- Holds down the front of a cover on an underwater drone; crews undo it by hand, in wet gloves.
- Datum: the cover's flat seat, 36 mm in diameter.
- Stud: stainless M6, standing upright, its end level with the seat.
- Cover: round the stud it has a pocket 16.6 mm in diameter and 12.5 mm deep.
- Tightening: about 1 N m by hand.
- Sea water, sun and spray; it must not seize on the stud.
- 120 a year, two on each vehicle.

Because the stud ends level with the seat, the thread has to reach down into the cover's pocket. A hub of 16 mm diameter and 12 mm length does that, and gives 12 mm of engagement on the M6 stud. It stops 0.5 mm short of the pocket's floor, so the knob clamps on the seat.

Acetal doesn't corrode or seize on stainless steel. Most of the 1 N m goes into friction under the wide neck, which rubs at a mean radius of about 12 mm. At a friction of 0.15 the neck takes 0.15 x 12 = 1.8 mm of lever and the thread 0.62 mm, so the stud pulls with about 1 / 0.00242 = 410 N. Over a thread shear area of roughly 113 mm² that is 3.6 MPa, which acetal carries.

The knob is turned from bar, then fluted on a mill. The grip is 36 mm across and rises 7 mm above the seat, with 18 flutes about 0.9 mm deep for wet gloves. A 30 mm neck, 1.5 mm high, bears on the cover and keeps the fluted rim off it. The thread is blind, with 2.5 mm left above the drilled core.

The model, in build123d:

```python
"""Knob."""

from build123d import *

PITCH = {3: 0.5, 4: 0.7, 5: 0.8, 6: 1.0, 8: 1.25, 10: 1.5, 16: 1.5}
RUN_OUT = 3  # pitches drilled beyond a blind thread
KNOB_D = 36
KNOB_H = 7
KNOB_FLUTES = 18
FLUTE_D = 3
KNOB_NECK = (30, 1.5)
KNOB_HUB_D = 16
KNOB_HUB_H = 12
KNOB_THREAD = 13.5
STUD = 6
UP, DOWN = (Align.CENTER, Align.CENTER, Align.MIN), (Align.CENTER, Align.CENTER, Align.MAX)


def spot(at, way):
    """A place on a face, with z along its outward normal."""
    return Plane(origin=at, z_dir=way).location


def outline(*corners):
    """A closed sketch through corners (u, v); a third number rounds the corner, or chamfers it if negative."""
    with BuildSketch() as sketch:
        with BuildLine():
            Polyline(*[c[:2] for c in corners], close=True)
        make_face()
        for u, v, size in (c for c in corners if len(c) == 3):
            corner = sketch.vertices().sort_by_distance((u, v, 0))[0]
            fillet(corner, size) if size > 0 else chamfer(corner, -size)
    return sketch.sketch


def section(*corners):
    """Half the section of a round piece, in (radius, z)."""
    return Plane.XZ * outline(*corners)


def drilled(d, depth):
    Cylinder(d / 2, depth, align=DOWN, mode=Mode.SUBTRACT)


def tapped(d, depth):
    """A blind thread, with its core hole running on."""
    drilled(d, depth)
    drilled(round(d - PITCH[d], 1), depth + RUN_OUT * PITCH[d])


with BuildPart() as knob:
    revolve(section((0, -KNOB_HUB_H), (KNOB_HUB_D / 2, -KNOB_HUB_H, -0.5), (KNOB_HUB_D / 2, 0), (KNOB_NECK[0] / 2, 0), (KNOB_NECK[0] / 2, KNOB_NECK[1]), (KNOB_D / 2, KNOB_NECK[1]),
                    (KNOB_D / 2, KNOB_H, 1.5), (0, KNOB_H)), Axis.Z)
    with Locations(spot((0, 0, -KNOB_HUB_H), (0, 0, -1))):
        tapped(STUD, KNOB_THREAD)
    with PolarLocations(KNOB_D / 2 + 0.6, KNOB_FLUTES):
        Cylinder(FLUTE_D / 2, KNOB_H, align=UP, mode=Mode.SUBTRACT)

result = knob.part
```
